An operator console is a thin plastic shell, open at the rear, on the front of a steel post. Design what closes the shell and holds it to the post. Datum: the centre line, and the lower inside edge of the shell's opening; sizes in mm.

- Opening: 328.7 high, 363.7 wide at the foot and 349.9 at the top, with corners of radius 28.
- Post: flat front, at most 166 wide, with M6 nuts at ±35, at heights 44.8 and 284.8, and a cable opening 90 × 44 with 15 mm corners, its centre at 94.8.
- Shell: four fixing points for 4.2 mm screws with 8 mm heads at ±120, at heights 8 and 320.7, driven from behind. They are blocks glued to the shell's floor and roof.
- The shell weighs about 2 kg with its display and is pressed by hand.
- Formed shells vary by up to half a millimetre a side.
- 300 a year.

Post and shell both offer flat, parallel faces, so a flat sheet between them does the job: 3 mm mild steel, laser-cut, with no bends.

The outline follows the shell's opening but stays 1 mm inside it all round, with corners of 27 mm. That covers the spread of the formed shell, and the plate still hides behind its rim.

Four 6.6 mm holes take the M6 screws to the post. They go in first, from the front, while the shell is off. Four 5.5 mm holes near the upper and lower edges then take the shell's screws from behind. They lie at ±120 mm, outside the post, so a screwdriver reaches them. They are wide because the blocks move with the shell's floor and roof by up to 0.5 mm: a 4.5 mm hole would leave a 4.2 mm screw only 0.15 mm of play each way. 5.5 mm gives 0.65 mm, and the 8 mm heads still cover the holes.

The cable window matches the post's, 90 × 44 mm with 15 mm corners, so no edge stands in the leads' way.

The model, in OpenSCAD:

```openscad
// Console back.
//
// On the plate, X runs across, Y up and Z from the post to the front. Heights count from the floor that the product stands on: the brief's datum lies at Y = 1355.2.
// In the console's own corners and seats, y is the depth, toward the rear, and z the height.

$fn = 96;

eps = 0.01;

T3 = 3.04;
CLEAR_5 = 5.5;  // clearance holes, ISO 273 medium
CLEAR_6 = 6.6;
SIDES = [1, -1];
SKIN = 4;
DRAFT = 3;
CONSOLE_Z0 = 1351;
CONSOLE_Z1 = 1688;
CONSOLE_HALF = 186;
CONSOLE_TAPER = 1.2;
CONSOLE_R = 32;
CONSOLE_BLOCK_X = 120;
CONSOLE_BLOCK_H = 16;
CONSOLE_WAY_Z = 1450;
POST_Y = -5;

function grid(width, height, x = 0, y = 0) =
    [for (t = SIDES, s = SIDES) [x + s * width / 2, y + t * height / 2]];

// An outline from its right half.
function symmetric(corners) = concat(
    corners,
    [for (i = [len(corners) - 1 : -1 : 0]) [-corners[i][0], corners[i][1]]]
);

// The right half of the console's section at y.
function console_corners(y, inset = 0) =
    let (
        lean = inset + (POST_Y - y) * tan(DRAFT),
        half = CONSOLE_HALF - lean,
        z0 = CONSOLE_Z0 + lean,
        z1 = CONSOLE_Z1 - lean
    )
    [[half, z0], [half - (z1 - z0) * tan(CONSOLE_TAPER), z1]];

CONSOLE_BACK_HOLES = grid(70, 240, 0, 1520);

// The middles of the glued blocks on the console's floor and roof.
function console_block_holes() =
    let (
        corners = console_corners(POST_Y - T3, SKIN),
        z0 = corners[0][1] + CONSOLE_BLOCK_H / 2,
        z1 = corners[1][1] - CONSOLE_BLOCK_H / 2
    )
    [for (z = [z0, z1], s = SIDES) [s * CONSOLE_BLOCK_X, z]];

// The outline with every outer corner rounded.
module rounded(radius) {
    offset(r = radius) offset(delta = -radius) children();
}

module holes(points, diameter) {
    for (p = points)
        translate([p[0], p[1], -eps])
            cylinder(d = diameter, h = T3 + 2 * eps);
}

module window(point, width, height, radius) {
    translate([point[0], point[1], -eps])
        linear_extrude(height = T3 + 2 * eps)
            rounded(radius) square([width, height], center = true);
}

module back() {
    difference() {
        linear_extrude(height = T3)
            rounded(CONSOLE_R - SKIN - 1)
                polygon(symmetric(console_corners(POST_Y - T3, SKIN + 1)));
        window([0, CONSOLE_WAY_Z], 90, 44, 15);
        holes(CONSOLE_BACK_HOLES, CLEAR_6);
        holes(console_block_holes(), CLEAR_5);  // wide for screws of 4.2, as the blocks move with the formed shell
    }
}

back();
```
